At the lower end of a belt axis, a toothed pulley turns freely between two bearings. Its shaft is yours. Measure from the middle of the belt.

The bearings are type 6801, 12 × 21 × 5 mm, and fill 8 to 13 mm on either side. The pulley has a 12 mm bore and reaches from −8 to +6.5 mm. It must turn with the shaft and stay centred. A cover closes the bore 21 mm from the middle.

If the slide hits its end stop, the belt may pull with 355 N in each strand. At rest it is 140 N. The pulley turns at up to 1,030 rpm. We build 30 a year.

Two strands at 355 N load the pulley with 710 N. The bearings' centres are 10.5 mm to either side, so the bending moment is at most 355 × 10.5 = 3,730 N mm. On a 12 mm shaft that is 22 MPa, so plain C45 needs no hardening.

The shaft is 26 mm long and ends flush with the bearings. A 14 mm collar from 6.5 to 8 mm fills the gap between the pulley and the upper bearing. The pulley is pressed on from the other end against this collar, and the lower bearing then traps it.

The pulley's seat is 12.04 mm for a firm press, helped by retaining compound. The journals are 12.01 mm, so the pulley passes the lower one with little force before it meets its seat. Both journals are turned in one set-up, which keeps them in line. Chamfers of 0.5 mm lead the bearings on.

CAD program (CadQuery, mm):

```python
"""Idler shaft."""

import cadquery as cq

TEETH_W = 11
FLANGE_T = 1
JOURNAL_D = 12
COLLAR_D = 14
BEARING_W = 5
BEARING_Z = 8
LEAD_IN = 0.5

RING_Z = BEARING_Z + BEARING_W
JOURNAL_R, SEAT_R, PULLEY_TOP = JOURNAL_D / 2 + 0.005, JOURNAL_D / 2 + 0.02, TEETH_W / 2 + FLANGE_T
SHAFT_SEAT = [
    (SEAT_R, PULLEY_TOP),
    (SEAT_R, LEAD_IN - BEARING_Z),
    (JOURNAL_R, -BEARING_Z),
    (JOURNAL_R, LEAD_IN - RING_Z),
    (JOURNAL_R - LEAD_IN, -RING_Z),
]
IDLER_END = [
    (JOURNAL_R - LEAD_IN, RING_Z),
    (JOURNAL_R, RING_Z - LEAD_IN),
    (JOURNAL_R, BEARING_Z),
    (COLLAR_D / 2, BEARING_Z),
]

shaft = (
    cq.Workplane("XZ")
    .polyline([(0, RING_Z), *IDLER_END, (COLLAR_D / 2, PULLEY_TOP), *SHAFT_SEAT, (0, -RING_Z)])
    .close()
    .revolve(360, (0, 0, 0), (0, 1, 0))
)

result = shaft
```
